Clamped between a toy quadcopter's hull (rim at z = 29, half width 25 at the shoulders and 20.5 at the waist) and its canopy (rim at z = 31.5, with a 3.6 boss at each screw that runs on down to z = 30), this deck covers the roots of four arms and lets 1.7 mm screws pass at (±13, -38) and (±14, 30); sizes are in mm from the ground under the craft's centre, y toward the tail. On it a 28 x 56 x 1 flight board must float with its underside at z = 33.5, in two silicone grommets at (0, -14.7) and (0, 17), each 5.8 across with a 3 bore and 1.5 thick flanges, under 1.7 x 6 washer-head screws. It also holds down a switch whose top is at z = 14.5 at (14.2, 0) and an upright Wi-Fi board, 28 wide and 1 thick, whose top edge is at z = 30.4, y = -26.2, closes the slots over the battery door's 1.8 pins at y = 44, z = 27.4, and guides 0.7 leads to sockets on the board's sides at y = ±8 and 0; yearly need 100,000.

The board must touch nothing hard in flight, yet stay put while plugs are pressed in. Two spigots of about 2.9 mm pass through the grommets, and the screws seat on the spigots, so tightening can't crush the silicone: each flange is squeezed by only 0.15 mm. Four posts end 0.4 mm under the board and catch it when a plug is pushed home. A fifth, off-centre post lets the board in one way only.

The deck is 0.9 mm ABS, injection moulded. Cross ribs reach 3.1 mm below it at the board's screws, to stiffen it there. Large windows let the leads come up, and five eyes of 2.4 mm with 0.9 mm throats hold the 0.7 mm leads while the board goes on.

Two legs run down to z = 14.6 and trap the switch with 0.1 mm play. The bar between the two front windows keeps the Wi-Fi board down, with 0.2 mm play. Short tabs at the tail close the door's pin slots.

The part in FreeCAD (millimetres):

```python
"""Frame."""

import math

import FreeCAD as App
import Part
from FreeCAD import Vector

WALL = 0.9
DRAFT = 0.6  # ribs and bosses, degrees
PLAY = 0.1  # between mouldings
SCREW_L = 6
PILOT_D = 1.3
CLEAR_D = 2
BOSS_D = 3.6
SEAT = 1  # plastic left under each of the canopy's bosses
ROTORS = [("front left", 1, -1, 49, -1), ("front right", -1, -1, -43.5, 1), ("rear right", -1, 1, 48, -1), ("rear left", 1, 1, -45, 1)]
ARM_TOP = 29
BELLY_Z = 10
FRAME_TOP = 31.5
BELLY_WALL = 1
FLOOR = BELLY_Z + BELLY_WALL
NOSE_Y = -51.8
TAIL_Y = 46
OUTLINE = [(16.2, NOSE_Y), (23.4, -46), (25, -15), (20.5, -9.5), (20.5, 9), (25, 14.5), (25, 34.3), (19, 39), (18, TAIL_Y)]
DECK = [(16.1, -51.6), (23.2, -45.9), (24.8, -15.1), (20.3, -9.6), (20.3, 9.6), (23.8, 14.9), (23.8, 33.6), (18.4, 38.4), (17.4, 45.2)]
BODY_SCREWS = [(x * side, y) for x, y in ((13, -38), (14, 30)) for side in (1, -1)]
DOOR_Y = 44
DOOR_HALF = 11.1
HINGE_Z = 27.4
HINGE_D = 1.8
SWITCH_X = 14.2
SWITCH_L = 8.5
SWITCH_W = 3.7
SWITCH_H = 3.5
SWITCH_LEG_Y = SWITCH_L / 2 - 0.3
BOARD_HALF = 14
BOARD_FRONT = -24
BOARD_T = 1
BOARD_Z = 33.5
BOARD_KEY = (13.9, 26)
BOARD_SWAY = 0.4
BOARD_TOP = BOARD_Z + BOARD_T
DAMPER_D = 5.8
DAMPER_BORE = 3
DAMPER_T = 1.5
DAMPER_SQUEEZE = 0.15
DAMPER_Z, DAMPER_TOP = BOARD_Z + DAMPER_SQUEEZE - DAMPER_T, BOARD_TOP - DAMPER_SQUEEZE + DAMPER_T
BOARD_HOLES = [(0, -14.7), (0, 17)]
SOCKET_IN = 3.3
SOCKET_X, SOCKET_Y, LAMP_SOCKET_X, FRONT_SOCKET_Y = BOARD_HALF - SOCKET_IN, 8, 8.4, BOARD_FRONT + SOCKET_IN
SOCKETS = [
    *[("Motor", sx * SOCKET_X, sy * SOCKET_Y, sx * 90) for _, sx, sy, _, _ in ROTORS],
    *[("Lamp", side * LAMP_SOCKET_X, FRONT_SOCKET_Y, 0) for side in (1, -1)],
    ("Video", 0, FRONT_SOCKET_Y, 0),
    ("Switch", SOCKET_X, 0, 90),
]
FRAME_WINDOWS = [(-30.7, 42, 6.6), (-21.7, 42, 6.6), (-8.2, 29.2, 6.8), (0, 29.2, 5), (9.2, 29.2, 9), (27.5, 17, 14)]  # y, width, length
RISER_X, EYE_D, EYE_THROAT = BOARD_HALF + 2.7, 2.4, 0.9  # eyes in the deck hold the leads up while the board goes in
FRAME_FRONT, BEAM_HALF, BEAM_Z = -41.5, 11.5, 27.5


def slope(degrees):
    return math.tan(math.radians(degrees))


def mirrored(half):
    return [*half, *((-x, y) for x, y in reversed(half))]


def inset(half, distance):
    """A half outline with every edge moved inward."""
    ring, moved = [Vector(x, y, 0) for x, y in mirrored(half)], []
    for k in range(len(half)):
        a, b = (Vector(0, 0, 1).cross(edge).normalize() for edge in (ring[k] - ring[k - 1], ring[k + 1] - ring[k]))
        corner = ring[k] + (a + b) * (distance / (1 + a.dot(b)))
        moved.append((corner.x, corner.y))
    return moved


def profile(z, corners):
    """A closed polygon at height z."""
    points = [Vector(x, y, z) for x, y in corners]
    return Part.makePolygon(points + points[:1])


def level(z, half):
    return profile(z, mirrored(half))


def post(x, y, root, tip, d, draft=DRAFT):
    """A round boss or cored hole of diameter d at its tip, drafted toward its root."""
    height, base, axis = abs(tip - root), Vector(x, y, root), Vector(0, 0, tip - root)
    if draft:
        return Part.makeCone(d / 2 + height * slope(draft), d / 2, height, base, axis)
    return Part.makeCylinder(d / 2, height, base, axis)


def rib(x, y, root, tip, along_x, along_y, draft=DRAFT, radius=0):
    """A rib or cored pocket of the given size at its tip, drafted toward its root."""
    if draft:
        ends = []
        for z, more in ((root, abs(tip - root) * slope(draft)), (tip, 0)):
            dx, dy = along_x / 2 + more, along_y / 2 + more
            ends.append(profile(z, [(x - dx, y - dy), (x + dx, y - dy), (x + dx, y + dy), (x - dx, y + dy)]))
        return Part.makeLoft(ends, True, True)
    block = Part.makeBox(along_x, along_y, abs(tip - root), Vector(x - along_x / 2, y - along_y / 2, min(root, tip)))
    if radius:
        upright = [e for e in block.Edges if e.BoundBox.ZLength > abs(tip - root) / 2]
        block = block.makeFillet(radius, upright)
    return block


def frame_skin(wall=0):
    return Part.makeLoft([level(ARM_TOP, inset(OUTLINE, wall * 1.1)), level(FRAME_TOP - wall, inset(DECK, wall))], True, True)


def frame_openings():
    """Wells that take the canopy's bosses."""
    return [post(x, y, FRAME_TOP, ARM_TOP + SEAT, BOSS_D + 2 * PLAY, draft=5) for x, y in BODY_SCREWS]


def board_pilots():
    return [post(x, y, DAMPER_TOP, DAMPER_TOP - SCREW_L - 0.5, PILOT_D, draft=0.5) for x, y in BOARD_HOLES]


def make_frame():
    ceiling, under = FRAME_TOP - WALL / 2, FRAME_TOP - WALL
    beams = []  # over the arms' roots, from rim to rim
    for _, y in BOARD_HOLES:
        beam = rib(0, y, ceiling, ARM_TOP + PLAY, 2 * OUTLINE[2][0], WALL)
        beams.append(beam.common(frame_skin(WALL / 2)))

    frame = frame_skin().cut(frame_skin(WALL))
    frame = frame.common(Part.makeBox(60, 100, 10, Vector(-30, OUTLINE[1][1] + 0.3, 25)))
    frame = frame.cut(rib(0, FRAME_FRONT - 5, FRAME_TOP, under, 2 * OUTLINE[1][0] - 2.4, 10, draft=0))
    for y, width, length in FRAME_WINDOWS:
        frame = frame.cut(rib(0, y, FRAME_TOP, under, width, length, draft=0, radius=2))
    for _, x, y, turn in SOCKETS:
        if turn:
            frame = frame.cut(post(math.copysign(RISER_X, x), y, FRAME_TOP, under, EYE_D, draft=0))
            frame = frame.cut(rib(math.copysign(RISER_X - 2, x), y, FRAME_TOP, under, 4, EYE_THROAT, draft=0))
    for x, y in BODY_SCREWS:
        frame = frame.fuse(post(x, y, ceiling, ARM_TOP, BOSS_D + 2.2, draft=3))
        frame = frame.cut(post(x, y, FRAME_TOP, ARM_TOP, CLEAR_D, draft=0))
    for well in frame_openings():
        frame = frame.cut(well)
    for beam in beams:
        frame = frame.fuse(beam)
    for x, y in BOARD_HOLES:
        frame = frame.fuse(rib(x, y, ceiling, BEAM_Z, 2 * BEAM_HALF, WALL + 0.1))  # stiffens the deck under the board's screw
        for side in (1, -1):  # stop the board while a plug is pressed in
            frame = frame.fuse(post(side * BEAM_HALF, y, ceiling, BOARD_Z - BOARD_SWAY, 1.8, draft=3))
        frame = frame.fuse(post(x, y, ceiling, DAMPER_Z, DAMPER_D - 0.4, draft=3))
        frame = frame.fuse(post(x, y, DAMPER_Z, DAMPER_TOP, DAMPER_BORE - 0.07, draft=0.5))  # the screw seats on this; the board touches only the grommet
        frame = frame.fuse(post(x, y, ceiling, DAMPER_TOP - SCREW_L - 0.5 - WALL, BOSS_D, draft=3))
    for pilot in board_pilots():
        frame = frame.cut(pilot)
    frame = frame.fuse(post(*BOARD_KEY, ceiling, BOARD_TOP, 1.6, draft=2))  # lets the board in one way only
    for side in (1, -1):
        for part in (
            rib(side * (OUTLINE[3][0] - BELLY_WALL - 0.2 - WALL / 2), 0, ceiling, ARM_TOP - 1.2, WALL, 10),  # locates it in the belly
            rib(side * (OUTLINE[3][0] - WALL), 0, ceiling, ARM_TOP, WALL, 10, draft=0),
            rib(side * (DOOR_HALF + 0.8), DOOR_Y, ceiling, ARM_TOP, 1, 2.6),  # shuts in the door's pins
            rib(side * (DOOR_HALF + 0.8), DOOR_Y, ARM_TOP, HINGE_Z + HINGE_D / 2 + PLAY, 1, HINGE_D - PLAY, draft=0),
            rib(0, side * SWITCH_LEG_Y, ceiling, ARM_TOP - 1, 2 * (OUTLINE[3][0] - 1.7), WALL),
            rib(SWITCH_X, side * SWITCH_LEG_Y, ceiling, FLOOR + SWITCH_H + PLAY, SWITCH_W - 0.7, 1),  # holds the switch down
        ):
            frame = frame.fuse(part)
    return frame.removeSplitter()


result = make_frame()
Part.show(result)
```
